- Separates a cold reservoir's steel flange from the steel deck that it hangs under, in a laboratory chiller. The oil inside is as cold as -80 °C; the deck should stay near room temperature.
- Datum: the reservoir's vertical axis.
- Below lies the flange, 184 mm across and 6 mm thick, with four M5 threads on a 166 mm circle. Above lies the deck, 3 mm thick, with 5.5 mm holes on the same circle.
- Four M5 x 16 screws go down through the deck into the flange and should fill its threads.
- The reservoir's neck, 139.7 mm across, passes through the middle.
- The full reservoir weighs about 9 kg. The screws carry it and clamp this part.
- Foam tape is wound round flange and spacer afterwards.
- 150 a year.

Steel bolted to steel would chill the deck round the neck until it sweats. The ring between them has to conduct badly and still bear the screws' clamping for years, which rules out foam and soft plastics that creep.

Phenolic laminate does both. Its resistance is in its thickness: 0.3 x 0.0110 / 0.006 = 0.55 W/K through the ring. Stainless steel in its place would pass about fifty times as much. The four steel screws bridge the ring. From their heads on the deck to the flange they run 9 mm and add about 50 x 4 x 0.0000142 / 0.009 = 0.32 W/K, so the whole joint passes about 0.87 W/K, against some 28 W/K with a stainless ring.

The screws limit the thickness. Of their 16 mm, the deck takes 3 and the flange's thread 6, so 7 mm remain. I use 6 mm sheet.

The outside is 184 mm like the flange, so that the foam tape lies on one smooth cylinder. The bore is 140.7 mm, which leaves 0.5 mm all round the neck. Four 5.5 mm holes on the 166 mm circle let the screws pass freely, with 6 mm of material outside them.

The ring is drilled and routed from sheet; a laser would char the laminate.

CAD program (CadQuery, mm):

```python
"""Thermal spacer."""

import cadquery as cq

SHELL_D = 139.7
HANGER_D, HANGER_PCD, HANGER_T = 184, 166, 6

bore = SHELL_D + 1
hole = 5.5

result = (
    cq.Workplane("XY")
    .circle(HANGER_D / 2)
    .circle(bore / 2)
    .extrude(HANGER_T)
    .cut(
        cq.Workplane("XY")
        .polarArray(HANGER_PCD / 2, 45, 360, 4)
        .circle(hole / 2)
        .extrude(HANGER_T)
    )
)
```
